A lift-off cover closes the dust-bag well of a vacuum dock and must not leak while a motor pulls 0.2 bar, which presses the cover down with about 470 N. From the well's centre, its mouth is 130 x 189 mm with 38 mm corners, in a flat deck; the cover's flat rim reaches 4.4 mm beyond that edge, and its skirt hangs 0.3 mm inside it, with a 1 mm radius where it meets the rim. Under suction the rim should settle about 2 mm above the deck; the seal between them sees fine dust and hundreds of openings, and 50,000 are used each year.

The seal has to close on two large moulded faces that are never quite flat. Closed-cell foam follows them as the suction draws the cover down, and air can't pass through its cells. A flat ring needs no mould, only a steel-rule die.

It is 3 mm thick, so it gives up about 1 mm when the rim settles to 2 mm. The ring is 3.6 mm wide. Its outer edge stops 0.1 mm inside the cover's rim, where it can't be caught. Its inner edge stands 0.7 mm outside the well's edge, just clear of the radius at the skirt's root, so it lies flat on the rim.

The ring's area is about 2,120 mm², so 470 N presses it with 0.22 MPa. Soft foam won't do here: it gives up a quarter of its thickness at some 0.05 MPa and well over half at 0.22 MPa, which would let the rim sink to little more than 1 mm above the deck. The ring needs a firm closed-cell grade that gives up a third, 1 mm, at about 0.22 MPa. How far the chosen foam really sinks under that, and how well it recovers, is to be tested.

CAD program (build123d, mm):

```python
"""Bag gasket. The well's centre is at x = 100, y = 120.5; z = 0 is the face toward the deck."""

from build123d import *

ROOT_R = 1
BAG_WELL = (35, 165, 26, 215, 38)


def poly(*corners):
    """A closed outline through (x, y) corners; a third number rounds that corner."""
    face = Face(Wire.make_polygon([c[:2] for c in corners]))
    for x, y, r in (c for c in corners if len(c) > 2 and c[2] > 0):
        face = face.fillet_2d(r, [face.vertices().sort_by_distance((x, y, 0))[0]])
    return face if face.normal_at().Z > 0 else -face


def rect(x0, x1, y0, y1, r=0):
    return poly((x0, y0, r), (x1, y0, r), (x1, y1, r), (x0, y1, r))


def well_outline(well, grow=0):
    x0, x1, y0, y1, r = well
    return rect(x0 - grow, x1 + grow, y0 - grow, y1 + grow, r + grow)


BAG_GASKET_T = 3

with BuildPart() as gasket:
    with BuildSketch():
        add(well_outline(BAG_WELL, 4.3))
        add(well_outline(BAG_WELL, ROOT_R - 0.3), mode=Mode.SUBTRACT)
    extrude(amount=BAG_GASKET_T)

result = gasket.part
```
